Job: keep spray out from under a drone's plastic canopy, where the flight electronics sit. The canopy carries a flat flange that comes straight down and stops 2.8 mm above an aluminium plate.

From the plate's centre, six straight edges lie 157 mm out at 0, 60 ... 300 degrees, and six lie 154 mm out between them. All corners are rounded to 35 mm. At 270 degrees the plate runs on outward past its 154 mm edge as a tongue, 70 mm wide at the root, and the flange passes over it. The flange covers the plate's rim from its edge to 6 mm inside it. Four screw heads, 5.7 mm across, stand 147 mm out from the centre, square to the 154 mm edges at 30, 150, 210 and 330 degrees, and 32 mm along them from the middle.

The canopy is thin and held by only four screws, so it cannot press hard. It comes off for service. One per drone, 40 drones a year.

The screw heads decide the width. They reach 149.85 mm from the centre and the plate ends at 154, so only 4.1 mm of rim is free there. I make the seal 3.5 mm wide and set it 0.2 mm in from the edge, which leaves 0.4 mm to the heads. It keeps that width all round, follows the plate's outline, goes straight across the root of the tongue, and lies wholly on the plate and under the flange.

Four screws in a thin canopy call for a soft material, so I choose closed-cell EPDM foam, 4 mm thick. The flange squeezes it by 1.2 mm, about 30%, which takes up the waviness of a formed canopy.

It is laser-cut from sheet as one ring without a joint. Bonded to the plate, it stays in place when the canopy is lifted.

CAD program (CadQuery, mm):

```python
"""Canopy seal. Foam on the top plate's rim. The canopy's flange comes straight down on it, and shuts the avionics in."""

import math
import cadquery as cq

ARM_ANGLES = [60 * k for k in range(6)]
HUB_R, HUB_HALF, HUB_CORNER = 157, 36, 35  # distance and half width of the edge at each arm
SEAL_T = 4
SEAL_W = 3.5
SEAL_INSET = 0.2


def polar(r, angle, side=0):
    """A point r out along that direction, and side to its left."""
    c, s = math.cos(math.radians(angle)), math.sin(math.radians(angle))
    return r * c - side * s, r * s + side * c


def hub_corners(r, half):
    return [polar(r, a, s) for a in ARM_ANGLES for s in (-half, half)]


def hub_outline(inset=0.0):
    """The outline of the hub's plates, or a line so far inside it."""
    corners = hub_corners(HUB_R - inset, HUB_HALF - inset * math.tan(math.radians(15)))
    return cq.Sketch().polygon(corners + corners[:1]).vertices().fillet(HUB_CORNER - inset)


seal = (
    cq.Workplane("XY")
    .placeSketch(hub_outline(SEAL_INSET))
    .extrude(SEAL_T)
    .cut(cq.Workplane("XY").placeSketch(hub_outline(SEAL_INSET + SEAL_W)).extrude(SEAL_T))
)

result = seal
```
